A lifted carriage rests on a ball nut through two loose steel rollers, and something has to keep them in place. That is this part, 2,000 a year.

The datum is the screw's axis, with x fore and aft. The nut's flange is the floor, and its 36 mm body stands up through the middle. Each roller is 8 in diameter and 10 long, and lies along x with its middle at 23.5, one on each side. A hard plate of 66 diameter rests on the rollers.

That plate may shift 0.8 to either side in y, and may lean 10 mrad. The rollers must be free to roll with it. Two 8 mm shoulder screws are fixed in the flange at (9.0, 21.7) and (-9.0, -21.7), and can stop the part from turning. It carries none of the lift's load.

With no load to carry, a flat ring is enough: 6 mm S235, laser cut, tumbled so that no burr scores the rollers, and zinc plated. The rollers stand 2 proud of it. At the 66 mm plate's rim a lean of 10 mrad comes down only 0.33, so the plate never touches the ring.

A roller travels half as far as the plate on it, so 0.8 of shift needs 0.4 each way. The windows are therefore 8.8 wide for an 8 mm roller. They open into the bore, where the nut's body stops the rollers' inner ends; at the outer ends there is 0.2 of play and about 4 of metal.

The bore is 36.4, which centres the ring on the nut. Two slots of 8.3, also open to the bore, fit round the shoulder screws and keep the ring from turning. The outside matches the plate's 66.

The part in CadQuery (millimetres):

```python
"""Roller cage. It lies on the nut's flange, 2 under the thrust plate, and the shoulder screws keep it from turning."""

import math
import cadquery as cq


def polar(radius, angle):
    return radius * math.cos(math.radians(angle)), radius * math.sin(math.radians(angle))


def bolt_circle(diameter, count, start=0, centre=(0, 0)):
    spots = [polar(diameter / 2, start + 360 * k / count) for k in range(count)]
    return [(centre[0] + x, centre[1] + y) for x, y in spots]


NUT_D = 36
NUT_PCD = 47
NUT_ANGLE = -67.5
NUT_FLOAT = 1
NUT_KEEPERS = bolt_circle(NUT_PCD, 2, NUT_ANGLE + 135)  # the shoulder screws, which keep the cage from turning on the nut
ROLLER_D, ROLLER_L, ROLLER_X, ROLLER_PLAY = 8, 10, 23.5, 0.8  # DIN 5402
CAGE_T = 6
CAGE_PLAY = 0.4
THRUST_D = 66
KEEPER_D = 8
KEEPER_PLAY = 0.3


def nut_ring(bore, thickness):
    """A ring round a ball nut's body, with the slots of its two shoulder screws."""
    ring = cq.Workplane("XY").circle(THRUST_D / 2).circle(bore / 2).extrude(thickness)
    for x, y in NUT_KEEPERS:
        reach = y + math.copysign(NUT_FLOAT, y)
        width = KEEPER_D + KEEPER_PLAY
        slot = (
            cq.Workplane("XY", origin=(x, reach / 2, 0))
            .slot2D(abs(reach) + width, width, 90)
            .extrude(thickness)
        )
        ring = ring.cut(slot)
    return ring


pockets = (
    cq.Workplane("XY")
    .rect(2 * ROLLER_X + ROLLER_L + CAGE_PLAY, ROLLER_D + ROLLER_PLAY)
    .extrude(CAGE_T)
)
cage = nut_ring(NUT_D + CAGE_PLAY, CAGE_T).cut(pockets)

result = cage
```
